Under a serving robot's hub a round cup, 52 mm in diameter, slides up and down by 12 mm. Behind it we want a fixed housing that carries the cup's outline on, so the two read as one oblong shape from the guest's seat and no finger gets in between.

Datum: the cup's axis and the underside of the hub's aluminium plate. When raised, the cup's bottom is 16.6 mm below the plate. The plate has M3 nuts on the centreline, 36 and 64 mm behind the axis, and runs on to 100 mm. Two moving arms, 14 mm wide, leave the axis at 60° to either side of that centreline and pass your part.

It carries only itself and a knock. It is wiped daily and must match the cup's glossy magenta. We build 100 a year.

The outline is the difficult part: a hollow front that follows the cup, and corners cut away for two arms. For 100 a year that suits printed PA12, which needs no tool and takes paint.

In plan it is a 52 mm wide slot shape, ending in a half circle 76 mm behind the axis. The front is a concave wall 0.4 mm from the cup, too narrow for a finger and wide enough to slide. The arms get the same 0.4 mm on each side.

It is 16.6 mm high, so its bottom is flush with the raised cup, and a 1 mm chamfer softens the lower edge. Walls are 2 mm and the floor 1.6 mm, since it carries nothing.

Two 10 mm columns run the full height at the nuts. They take the screws' pull straight to the plate, so the thin floor does not bend. The screw heads sink 2 mm.

The part in build123d (millimetres):

```python
"""Cup tail. The cup's outline runs on in it under the hub plate. It is fast to that plate, and the cup slides along its hollow end.

The origin lies on the cup's axis, level with the raised cup's bottom: the plate's underside is at z = TAIL_H, 16.6 mm up. The tail runs toward -x."""

import math
from build123d import *

Z = Vector(0, 0, 1)
ON_BASE = (Align.CENTER, Align.CENTER, Align.MIN)
CLEAR = {2.5: 2.9, 3: 3.4, 4: 4.5, 5: 5.5, 6: 6.6, 8: 9, 10: 11}  # ISO 273 clearance holes
HUB_Z = 171.5
HUB_PLATE_T = 3
HUB_WALL = 2
CRANK = (65, 197)
LINK_L = 35
SPIDER_PIN = 60
SPIDER_Z = CRANK[1] - math.sqrt(LINK_L**2 - (CRANK[0] - SPIDER_PIN) ** 2)
FORK_W = 14
SPIDER_T = 11
CUP_D = 52
CUP_REACH = 50
CUP_FOOT = 5
CUP_FLOOR = 1.6
CUP_GAP = 0.4
TAIL_H, TAIL_SCREWS, TAIL_SINK = HUB_Z - HUB_PLATE_T - SPIDER_Z + SPIDER_T / 2 + CUP_FOOT, [(-36, 0), (-64, 0)], 2


def at(origin, z_dir=Z, x_dir=None):
    return Plane(origin=origin, z_dir=z_dir, x_dir=x_dir).location


def holes(d, depth, places, along=-Z):
    with Locations(*(at(p, along) for p in places)):
        Cylinder(d / 2, depth, align=ON_BASE, mode=Mode.SUBTRACT)


def level(points, z):
    return [(x, y, z) for x, y in points]


def tail_plan(inset):
    with BuildSketch() as plan:
        with Locations((-CUP_REACH / 2, 0)):
            SlotCenterToCenter(CUP_REACH, CUP_D - 2 * inset)
        Circle(CUP_D / 2 + CUP_GAP + inset, mode=Mode.SUBTRACT)
        with PolarLocations(CUP_D / 2, 3):
            Rectangle(CUP_D, FORK_W + 2 * (CUP_GAP + inset), mode=Mode.SUBTRACT)
    return plan.faces().sort_by(Axis.X)[0]


with BuildPart() as tail:
    extrude(tail_plan(0), amount=TAIL_H)
    chamfer(tail.edges().group_by(Axis.Z)[0], 1)
    extrude(Pos(0, 0, CUP_FLOOR) * tail_plan(HUB_WALL), amount=TAIL_H, mode=Mode.SUBTRACT)
    with Locations(*TAIL_SCREWS):
        Cylinder(5, TAIL_H, align=ON_BASE)
    holes(CLEAR[3], TAIL_H, level(TAIL_SCREWS, 0), Z)
    holes(6.5, TAIL_SINK, level(TAIL_SCREWS, 0), Z)

result = tail.part
```
